We need the lower half of a sealed, floating quadcopter hull, 3,000 a year, for salt water and sun, IP67. Datum: hull centre, z up from the ground.

- Upper half: seam at z 156 round a 114 × 236 body, rising to 178.5 at the arm ends (±193.5, ±216). Arms run at 34.5° to x. Its tongue enters 1.15 and squeezes a sponge 1.6 × 3.2. Its screw bosses end 3 below the seam. They stand 0, 61 and 141 in from each arm end, and at (±48.7, 0 and ±58) and (±14, ±109.7).
- Belly plate, under z 118, carrying 30 N: M2 screws at (0, ±106.8), (±45.8, ±30.5), (±44.3, ±91.3), round a sealing cord 84.4 × 206.4 in the plate.
- Battery tray: posts on z 120.2 at (±34.8, ±45).
- Lamps, 17 in from each arm end: board 42 × 22 at z 166, lens 62 × 33 seated at z 160.2, tilted 4° and bedded in silicone.
- Motors, on top of the arm ends: four M3 screws each on a 25 circle, turned from below with the lamp off.
- Legs, 100 N up each: seat rising from z 120.6 to 131.5 between 186.5 and 148.5 in, screws at 171.5 and 158.5.

The shell must seal, float and take leg and belly loads, in one piece with four arms. ASA stands the sun, and 3,000 a year carries an injection mould.

Walls are 2.2 mm, and up to 2.8 low on the body's flanks. They thicken to 4.2 at the seam, to hold a groove 3.2 deep. The tongue leaves the sponge 3.2 − 1.15 = 2.05 mm, a squeeze of 36 per cent. The flanks lean 6 degrees at the body and up to 12 at the arm ends, so the mould opens straight up and down: the cavity draws off downward and the core upward.

Every seam screw sits in a deep well and has an O-ring seat at its top, so 22 holes don't become 22 leaks. Three ribs across each arm stop 4.5 mm below the seam, which leaves room for wires.

The leg seats are hollow pads, so they don't sink in cooling, with pilot holes in bosses. The belly screws are removed in service, so they get 3 mm holes for heat-set inserts. An opening 79 × 201 mm gives access to the inside; it is 60.7 wide between the four lugs on which the tray's posts stand.

The model, in FreeCAD:

```python
"""Lower shell."""

import math
import FreeCAD as App
import Part
from FreeCAD import Vector

MOTOR_X = 193.5
MOTOR_Y = 216
ARM_ANGLE, TILT = 34.5, 4
CORNERS = [(-1, -1), (1, -1), (1, 1), (-1, 1)]  # front right, front left, rear left, rear right
CORE_X, CORE_Y = 22, 83
SEAM_D, RIM_D = 35, 29.5
POD_R, ARM_TAPER, ROOT_R = 26, 4.6, 28
KEEL_Z = 118
WAIST_Z = 167
WALL, FLARE = 2.2, 5
ARM_STATIONS = (0.0, 0.035, 0.07, 0.105, 0.14, 0.18, 0.22, 0.27, 0.33, 0.4, 0.47, 0.54, 0.61, 0.68, 0.75, 0.82, 0.88, 0.94, 1.0)
SEAM_LINE = (178.5, 0.205, -62, 35, -172)
BOTTOM_LINE = (159.2, 0.235, -53, 14, -182)
LOWER = (-1, BOTTOM_LINE, KEEL_Z, 6, 12, 4)
GROOVE = [(1.05, 0), (1.6, -3.2), (3.25, -3.2), (3.35, 0)]
LOWER_RIM = 4.2
SHELL_SCREWS = (0, -61, -141)  # along the arm from the motor; the first lies under the lens
RIM_SCREW_D, RIM_SCREW_X, RIM_SCREW_Y = 26.7, 14, 58  # ten more beside the seam, under the belly plate's rim
RIM_SCREWS = [(a * (CORE_X + RIM_SCREW_D), k * RIM_SCREW_Y) for a in (-1, 1) for k in (-1, 0, 1)] + [(a * RIM_SCREW_X, b * (CORE_Y + RIM_SCREW_D)) for a, b in CORNERS]
ARM_RIBS = (-82, -104, -124)
RIB, WIRE_GAP, BOSS_DROP = 1.3, 4.5, 3
KEY_HOLES, KEY_HOLE_D = [(5.5, 7.2), (5.5, -7.2), (-8.8, 8.8), (-8.8, -8.8)], 6.2  # behind the lamp board: a ball-ended key reaches the motor screws
POSTS, POST_D, POST_Z = [(-30.5, -115.5), (30.5, -115.5)], 7, 109.5
TRAY_TIES = [(x, y) for x in (-34.8, 34.8) for y in (-45, 45)]
OPENING_D = 17.5
BELLY_SCREW_D = 23.8
BELLY_SCREWS = [(0, s * (CORE_Y + BELLY_SCREW_D)) for s in (-1, 1)] + [
    (a * x, b * y) for a, b in CORNERS for x, y in ((CORE_X + BELLY_SCREW_D, 30.5), (44.3, 91.3))]
LENS_S = -17
LENS_L = 62
LENS_W = 33
LENS_SEAT = 1
PRY_NOTCH = (2, 6, 0.6)
GATE_SINK = 0.7  # depth of the pocket over the leg's tip: room for the stub of the leg's gate, 0.5 high at most
LAMP_Z = 166
LAMP_SCREW_S = 9
LAMP_WIRE_S = -24.5
LAMP_WIRE_D = 6.5
LEG_S = -187.5
LEG_TIP = (1, 120.6)
LEG_APEX = (39, 131.5)
LEG_BOLTS = (16, 29)
LEG_PILOT_Z = 137.5
LEG_GATE_R, LEG_GATE_POCKET = 2.1, 2.6

UP, DOWN = Vector(0, 0, 1), Vector(0, 0, -1)


def tan(angle):
    return math.tan(math.radians(angle))


def polar(r, angle):
    return Vector(r * math.cos(math.radians(angle)), r * math.sin(math.radians(angle)), 0)


def ramp(v, soft):
    """0 below zero and v above it, with the corner rounded over soft."""
    return 0 if v < -soft else v if v > soft else (v + soft) ** 2 / (4 * soft)


def ease(v):
    v = min(max(v, 0), 1)
    return v * v * (3 - 2 * v)


def peg(at, way, d, length, draft=0.0):
    """A round boss or core pin, d across at its start; it widens by draft along the way."""
    if not draft:
        return Part.makeCylinder(d / 2, length, Vector(at), way)
    return Part.makeCone(d / 2, d / 2 + length * tan(draft), length, Vector(at), way)


def rounded_outline(width, length, radius, centre):
    x, y = width / 2 - radius, length / 2 - radius
    corners = [(centre + Vector(a * x, b * y, 0), start) for a, b, start in ((1, 1, 0), (-1, 1, 90), (-1, -1, 180), (1, -1, 270))]
    edges = []
    for (c, start), (following, _) in zip(corners, corners[1:] + corners[:1]):
        out = polar(radius, start + 90)
        edges.append(Part.makeCircle(radius, c, UP, start, start + 90))
        edges.append(Part.LineSegment(c + out, following + out).toShape())
    return Part.Wire(edges)


def rounded_block(width, length, radius, z0, z1, draft=0.0, at=(0, 0)):
    """A block with round corners, of that size at z0, leaning in by draft toward z1."""
    less = abs(z1 - z0) * tan(draft)
    start = rounded_outline(width, length, radius, Vector(at[0], at[1], z0))
    if not draft:
        return Part.Face(start).extrude(Vector(0, 0, z1 - z0))
    end = rounded_outline(width - 2 * less, length - 2 * less, radius - less, Vector(at[0], at[1], z1))
    return Part.makeLoft([start, end], True, True)


def round_core(d, z0, z1, draft=0.0):
    """The block that lies d outside the hull's core rectangle."""
    return rounded_block(2 * (CORE_X + d), 2 * (CORE_Y + d), d, z0, z1, draft)


def on_arm(s, t=0, z=0):
    """The point s along the arm from its motor and t across it, toward the nose or tail."""
    return Vector(MOTOR_X, MOTOR_Y, z) + polar(s, ARM_ANGLE) + polar(t, ARM_ANGLE + 90)


def arm_place(s=0, z=0, tilted=False):
    turn = App.Rotation(Vector(0, 0, 1), ARM_ANGLE) * App.Rotation(Vector(1, 0, 0), TILT if tilted else 0)
    return App.Placement(on_arm(s, 0, z), turn).toMatrix()


def along_arm(p):
    v = Vector(p.x - MOTOR_X, p.y - MOTOR_Y, 0)
    return v.dot(polar(1, ARM_ANGLE)), v.dot(polar(1, ARM_ANGLE + 90))


def off_core(p):
    return math.hypot(max(p.x - CORE_X, 0), max(p.y - CORE_Y, 0))


def height(line, p):
    """The height of an arm's top, seam or underside over a point, with the arm's twist."""
    z, slope, knee, soft, root = line
    s, t = along_arm(p)
    twist = (ramp(s + 180, 12) - ramp(s + 130, 12)) / 50
    return z - slope * (ramp(knee - s, soft) - ramp(root - s, 15)) + t * tan(TILT) * twist


def skin_z(shell, inset, p):
    """An arm's top or underside, which flares into the deck or the keel."""
    way, line, rim = shell[:3]
    z = height(line, p)
    return z - way * inset + (rim - z) * math.exp(min((RIM_D - off_core(p) - 0.7 * inset) / FLARE, 3))


def along(edges, u):
    """The point and the direction at the share u of the length of a row of lines and arcs."""
    run = u * sum(e.Length for e in edges)
    while len(edges) > 1 and run > edges[0].Length:
        run -= edges[0].Length
        edges = edges[1:]
    e = edges[0]
    v = e.FirstParameter + (e.LastParameter - e.FirstParameter) * run / e.Length
    return e.valueAt(v), e.tangentAt(v)


def seam_plan():
    """Stations of the seam, each with its inward direction: side, arm root, arm, pod, arm, nose."""
    near, far, side, nose = ARM_ANGLE - ARM_TAPER, ARM_ANGLE + ARM_TAPER, CORE_X + SEAM_D, CORE_Y + SEAM_D
    pod_a, pod_b = on_arm(0) + polar(POD_R, near - 90), on_arm(0) + polar(POD_R, far + 90)
    corner, run = Vector(side, pod_a.y - (pod_a.x - side) * tan(near), 0), ROOT_R * tan((90 - near) / 2)
    root_a, root_b = corner - Vector(0, run, 0), corner + polar(run, near)
    root_mid = root_a + Vector(ROOT_R, 0, 0) + polar(ROOT_R, 135 + near / 2)
    nose_r = (nose - pod_b.y + pod_b.x * tan(far)) / (1 / polar(1, far).x - 1)
    nose_a, nose_mid, nose_b = [Vector(0, nose + nose_r, 0) + polar(nose_r, a - 90)
                                for a in (math.degrees(math.asin((CORE_X - 2) / nose_r)), far - 10, far)]
    inner = [Part.LineSegment(Vector(side, CORE_Y, 0), root_a).toShape(), Part.Arc(root_a, root_mid, root_b).toShape(), Part.LineSegment(root_b, pod_a).toShape()]
    outer = [Part.Arc(nose_a, nose_mid, nose_b).toShape(), Part.LineSegment(nose_b, pod_b).toShape()]
    stations = [(Vector(side, 0, 0), Vector(-1, 0, 0))]
    for u in ARM_STATIONS:
        p, d = along(inner, u)
        stations.append((p, Vector(-d.y, d.x, 0)))
    for k in range(1, 10):
        a = near - 90 + (far - near + 180) * k / 10
        stations.append((on_arm(0) + polar(POD_R, a), polar(1, a + 180)))
    for u in ARM_STATIONS[::-1]:
        p, d = along(outer, u)
        stations.append((p, Vector(d.y, -d.x, 0)))
    return stations + [(Vector(0, nose, 0), Vector(0, -1, 0))]


def spline(points, start, end, knots):
    """The smooth cubic through the points at the knots, with those derivatives at its ends."""
    n = len(points)
    h = [b - a for a, b in zip(knots, knots[1:])]
    d = [start] + [Vector(0, 0, 0) for _ in range(n - 2)] + [end]
    for _ in range(60):
        for i in range(1, n - 1):
            a, b = h[i - 1], h[i]
            pull = (points[i] - points[i - 1]) * (3 * b / a) + (points[i + 1] - points[i]) * (3 * a / b)
            d[i] = (pull - d[i - 1] * b - d[i + 1] * a) * (0.5 / (a + b))
    poles = [points[0], points[0] + start * (h[0] / 3)]
    for i in range(1, n - 1):
        one, other = points[i] + d[i] * (h[i] / 3), points[i + 1] - d[i + 1] * (h[i] / 3)
        poles.append(one - (other - one) * (h[i - 1] / h[i]))
    poles += [points[-1] - end * (h[-1] / 3), points[-1]]
    curve = Part.BSplineCurve()
    curve.buildFromPolesMultsKnots(poles, [4] + [1] * (n - 2) + [4], list(knots), False, 3)
    return curve.toShape()


def rail(points):
    """Five curves through one point at each station: along the side, out the arm, round the pod, out the arm's other side, across the nose."""
    p, n = list(points), len(ARM_STATIONS)
    inner, pod, outer = p[1:n + 1], p[n:-n], p[-2:-n - 2:-1]
    rise = p[-2] - p[-1]
    from_nose = Vector(rise.x, 2 * rise.y, 2 * rise.z).normalize()
    to_pod = [(side[-1] - side[-2]).normalize() for side in (inner, outer)]
    step = ARM_STATIONS[-1] - ARM_STATIONS[-2]
    arms = [spline(side, start * ((side[1] - side[0]).Length / ARM_STATIONS[1]), (side[-1] - side[-2]) * (1 / step), ARM_STATIONS)
            for side, start in ((inner, Vector(0, 1, 0)), (outer, from_nose))]
    pace = (pod[1] - pod[0]).Length
    tip = spline(pod, to_pod[0] * pace, to_pod[1] * -pace, [float(k) for k in range(len(pod))])
    across = Part.BezierCurve()
    across.setPoles([p[-1], p[-1] + Vector(rise.x / 2, 0, 0), p[-2]])
    return [Part.LineSegment(p[0], p[1]).toShape(), arms[0], tip, arms[1], across.toShape()]


def ruled_face(a, b):
    one, other = a.Curve, b.Curve
    if not isinstance(one, Part.BSplineCurve):
        return Part.makeRuledSurface(a, b).Faces[0]
    surface = Part.BSplineSurface()
    surface.buildFromPolesMultsKnots([one.getPoles(), other.getPoles()], [2, 2], one.getMultiplicities(),
                                     [0.0, 1.0], one.getKnots(), False, False, 1, 3)
    return surface.toShape().Faces[0]


def ruled(rails):
    return [ruled_face(a, b) for one, other in zip(rails, rails[1:]) for a, b in zip(one, other)]


def flat_face(edges):
    """The plane face within edges whose ends meet to 1e-4."""
    wire = Part.Compound(edges).connectEdgesToWires(False, 1e-4).Wires[0]
    wire.fix(1e-4, 1e-7, 1e-4)
    return Part.Face(wire)


def on_seam(station, inward, upward=0):
    p, n = station
    return p + n * inward + Vector(0, 0, height(SEAM_LINE, p) + upward)


def flank(shell, inset, station):
    """The side wall's direction at a station, and five points round its edge."""
    way, _, rim, hull_draft, pod_draft, edge = shell
    p, n = station
    draft = hull_draft + (pod_draft - hull_draft) * ease((along_arm(p)[0] + 160) / 140)
    foot, up = on_seam(station, inset), (Vector(0, 0, way) + n * tan(draft)).normalize()
    low, high = 0, 45
    for _ in range(24):
        middle = (low + high) / 2
        corner = foot + up * middle
        if way * (skin_z(shell, inset, corner) - corner.z) > 0:
            low = middle
        else:
            high = middle
    r, rim_d, over = edge - 0.7 * inset, RIM_D - 0.7 * inset, up
    for _ in range(12):
        end = corner + n * max(over.dot(n) * r, 0.05)
        end.z = skin_z(shell, inset, end)
        over = (end - corner).normalize()
    if p.y < CORE_Y + 0.1:
        end = Vector(CORE_X + rim_d, p.y, rim - way * inset)
    elif p.x < CORE_X:
        end = Vector(CORE_X if p.x > 0 else 0, CORE_Y + rim_d, rim - way * inset)
    start = corner - up * r
    return up, [start * (1 - t) ** 2 + corner * (2 * t * (1 - t)) + end * (t * t) for t in (0, 0.25, 0.5, 0.75, 1)]


def crown(shell, inset, points, edge):
    """The faces within the rounded edge: the deck or keel, the arm's top or underside, and the pod's."""
    n, centre = len(ARM_STATIONS), Vector(CORE_X, CORE_Y, 0)
    sides = [[(math.hypot(p.x - CORE_X, p.y - CORE_Y), math.degrees(math.atan2(p.y - CORE_Y, p.x - CORE_X))) for p in side]
             for side in (points[1:n + 1], points[-2:-n - 2:-1])]
    guides = []
    for f in (0.17, 0.33, 0.5, 0.67, 0.83):
        plan = [centre + polar(d0 + (d1 - d0) * f, a0 + (a1 - a0) * f) for (d0, a0), (d1, a1) in zip(*sides)]
        guide = Part.BSplineCurve()
        guide.interpolate(Points=[p + Vector(0, 0, skin_z(shell, inset, p)) for p in plan], Parameters=list(ARM_STATIONS))
        guides.append(guide.toShape())
    arm = Part.makeLoft([Part.Wire([e]) for e in (edge[1], *guides, edge[3])], False, False, False, 8).Faces[0]
    root, tip = sorted(sorted(arm.Edges, key=lambda e: e.Length)[:2], key=lambda e: e.CenterOfMass.x)
    middle = Part.makePolygon([points[0], Vector(0, 0, points[0].z), points[-1]])
    return [arm, flat_face([edge[0], root, edge[4], *middle.Edges]), flat_face([edge[2], tip])]


def hull_quarter(shell, inset, seam):
    """The solid inside a shell's face, inset from the skin. seam(station, wall direction) gives its section near the seam."""
    rows = []
    for station in seam_plan():
        up, edge = flank(shell, inset, station)
        points = seam(station, up) + edge
        rows.append([Vector(points[0].x, points[0].y, WAIST_Z - shell[0] * 22), *points])
    rails = [rail(points) for points in zip(*rows)]
    faces = ruled(rails[:-4]) + Part.makeLoft([Part.Wire(r) for r in rails[-5:]], False, False, False, 8).Faces
    rims = [e for f in faces for e in f.Edges]
    for across, row in ((1, rows[0]), (0, rows[-1])):
        a, b = row[0], row[-1]
        edges = [e for e in rims if all(abs(p[across]) < 1e-3 for p in e.discretize(3))]
        faces.append(flat_face([*edges, *Part.makePolygon([a, Vector(0, 0, a.z), Vector(0, 0, b.z), b]).Edges]))
    a, b = rows[0][0], rows[-1][0]
    faces.append(flat_face([*rails[0], *Part.makePolygon([a, Vector(0, 0, a.z), b]).Edges]))
    sewn = Part.Compound(faces + crown(shell, inset, [row[-1] for row in rows], rails[-1]))
    sewn.sewShape()
    solid = Part.makeSolid(sewn.Shells[0])
    if not solid.isValid():
        solid.fix(1e-6, 1e-6, 1e-3)
    return solid


def skin(shell, joint):
    """A shell's quarter as a solid, with the tongue or groove of its seam."""
    section = [(6, 0), *joint[::-1], (0, 0)]
    return hull_quarter(shell, 0, lambda station, up: [on_seam(station, *point) for point in section])


def room(shell, rim):
    """The room in a shell's quarter; the wall thickens to rim at the seam."""
    way, shell = shell[0], (*shell[:3], max(shell[3], 7), *shell[4:])

    def seam(station, up):
        lean = up.dot(station[1]) / abs(up.z)
        rise = min((rim - WALL) / (lean - tan(1)), way * (flank(shell, WALL, station)[1][0].z - on_seam(station, 0).z) - 1.5)
        return [on_seam(station, rim, -way * 0.5), on_seam(station, max(WALL + lean * rise, rim + tan(1) * (rise + 0.5)), way * rise)]

    return hull_quarter(shell, WALL, seam)


def whole(quarter):
    """Four quarters, joined on the middle planes."""
    half = quarter.fuse(quarter.mirror(Vector(0, 0, 0), Vector(1, 0, 0)))
    return half.fuse(half.mirror(Vector(0, 0, 0), Vector(0, 1, 0)))


def boss_z(s):
    """Where the screw bosses of the two shells meet."""
    return round(height(SEAM_LINE, on_arm(s)) - BOSS_DROP, 1)


RIM_BOSS_Z = round(height(SEAM_LINE, Vector(CORE_X + RIM_SCREW_D, 0, 0)) - BOSS_DROP, 1)


def arm_ribs(way):
    ribs = []
    for s in ARM_RIBS:
        z = height(SEAM_LINE, on_arm(s)) + way * WIRE_GAP
        ribs.append(rounded_block(RIB - 0.2, 60, 0.2, z, z + way * 22, -0.5).transformed(arm_place(s)))
    return ribs


def leg_top(r):
    """The height of the slope on which a leg seats."""
    return LEG_TIP[1] + (r - LEG_TIP[0]) * (LEG_APEX[1] - LEG_TIP[1]) / (LEG_APEX[0] - LEG_TIP[0])


def leg_pad(inset):
    """The pad under an arm's root that carries the leg, or the hollow in it."""
    start = LEG_TIP[0] - 6 + inset
    pad = rounded_block(LEG_APEX[0] - start - inset, 2 * (8.3 - inset), 2.8 - inset, 118, 143 + inset, -1.5, ((LEG_APEX[0] + start - inset) / 2, 0))
    below = [(-50, leg_top(-50) + inset), (100, leg_top(100) + inset), (100, 50), (-50, 50), (-50, leg_top(-50) + inset)]
    below = Part.Face(Part.makePolygon([Vector(x, -20, z) for x, z in below])).extrude(Vector(0, 40, 0))
    return pad.cut(below).transformed(arm_place(LEG_S))


def gate_pocket():
    """The dimple in a leg's pad that takes the stub of the leg's gate."""
    out = Vector(LEG_APEX[1] - LEG_TIP[1], 0, LEG_TIP[0] - LEG_APEX[0]).normalize()
    pocket = peg(Vector(LEG_GATE_R, 0, leg_top(LEG_GATE_R)) - out * GATE_SINK, out, LEG_GATE_POCKET, 2 * GATE_SINK, 20)
    return pocket.transformed(arm_place(LEG_S))


def lens_outline(inset, z0, z1, draft):
    return rounded_block(LENS_L - 2 * inset, LENS_W - 2 * inset, LENS_W / 2 - inset - 0.5, z0, z1, draft)


def pry_notch():
    """The notch at a lens's inner end, from the lens's seat."""
    return rounded_block(2 * PRY_NOTCH[0], PRY_NOTCH[1], 0.8, PRY_NOTCH[2] - LENS_SEAT, -5, -5, (-LENS_L / 2, 0))


level, seat = arm_place(LENS_S), arm_place(LENS_S, BOTTOM_LINE[0] + LENS_SEAT, tilted=True)
lamp_screws = [on_arm(LENS_S + s, 0, LAMP_Z) for s in (-LAMP_SCREW_S, LAMP_SCREW_S)]
leg_bolts = [on_arm(LEG_S + r, 0, leg_top(r)) for r in LEG_BOLTS]
inserts = [(x, y, KEEL_Z) for x, y in BELLY_SCREWS if x > 0 and y > 0]
middle_inserts = [(x, y, KEEL_Z) for x, y in BELLY_SCREWS if x == 0]

inside = room(LOWER, LOWER_RIM).fuse(leg_pad(WALL))
inside = inside.cut([lens_outline(-3.2, 154.5, LAMP_Z + WALL, 14).transformed(level), *arm_ribs(-1)])
inside = inside.cut([peg(on_arm(s, 0, boss_z(s)), DOWN, 9, 22, 1) for s in SHELL_SCREWS])
inside = inside.cut([peg(p + Vector(0, 0, 8.3), DOWN, 5, 8, 1) for p in lamp_screws])
inside = inside.cut([peg((p.x, p.y, LEG_PILOT_Z + 2), DOWN, 6.2, 16, 1) for p in leg_bolts])
inside = inside.cut([peg((x, y, z + 6.8), DOWN, 6, 6, 1) for x, y, z in inserts])
inside = inside.cut([rounded_block(14, 7, 3.4, RIM_BOSS_Z, KEEL_Z, -1, (x + 3.5, y)) for x, y in RIM_SCREWS if x > CORE_X and y >= 0])
inside = inside.cut(rounded_block(7, 14, 3.4, RIM_BOSS_Z, KEEL_Z, -1, (RIM_SCREW_X, CORE_Y + RIM_SCREW_D + 3.5)))

opening = round_core(OPENING_D, KEEL_Z - 1, KEEL_Z + WALL + 1, -1)
opening = opening.cut([rounded_block(16, 9, 4, KEEL_Z - 2, KEEL_Z + 4, 1, (x + 3.5, y)) for x, y in TRAY_TIES if x > 0 and y > 0])

quarter = skin(LOWER, GROOVE).fuse(leg_pad(0))
quarter = quarter.cut(inside)
quarter = quarter.cut([opening, lens_outline(-0.15, 0, -5, -5).transformed(seat), pry_notch().transformed(seat), gate_pocket()])
quarter = quarter.cut(lens_outline(1.3, 157, LAMP_Z, 7).transformed(level))
quarter = quarter.cut([peg(on_arm(s, 0, boss_z(s) - 2.6), DOWN, 5.9, 24, 0.7) for s in SHELL_SCREWS])
quarter = quarter.cut([peg(on_arm(s, 0, boss_z(s) + 1), DOWN, 3.3, 4) for s in SHELL_SCREWS])
quarter = quarter.cut([peg(on_arm(s, 0, boss_z(s) - 0.78), UP, 5.5, 2) for s in SHELL_SCREWS])  # seats of the O-rings
quarter = quarter.cut([
    *[peg(p, UP, 1.75, 6.5) for p in lamp_screws], *[peg(p - Vector(0, 0, 1), UP, 2.35, LEG_PILOT_Z + 1 - p.z, -0.3) for p in leg_bolts],
    *[peg(p, UP, 3, 5.2) for p in inserts], *[peg((x, y, KEEL_Z - 1), UP, 3.2, 5) for x, y in TRAY_TIES if x > 0 and y > 0],
    peg(on_arm(LENS_S + LAMP_WIRE_S, 0, LAMP_Z - 1), UP, LAMP_WIRE_D, 5), *[peg(on_arm(s, t, LAMP_Z - 1), UP, KEY_HOLE_D, 5) for s, t in KEY_HOLES]])

shell = whole(quarter)
for drop, toward, size in ((2.6, DOWN, (4.5, 36, 0.5)), (-1, DOWN, (2.5, 4)), (0.78, UP, (4.7, 2))):  # wells, holes and O-ring seats
    shell = shell.cut([peg((x, y, RIM_BOSS_Z - drop), toward, *size) for x, y in RIM_SCREWS])
posts = [peg((x, y, POST_Z), UP, POST_D - 0.4, 21, 0.7).cut(round_core(RIM_D + 0.2, POST_Z - 1, KEEL_Z + 1)) for x, y in POSTS]
shell = shell.fuse(posts + [peg((x, y, z + 6.8), DOWN, 6, 6, 1) for x, y, z in middle_inserts])
shell = shell.cut([peg((x, y, POST_Z), UP, 3, 16, -0.5) for x, y in POSTS] + [peg(p, UP, 3, 5.2) for p in middle_inserts])

result = shell.removeSplitter()
Part.show(result)
```
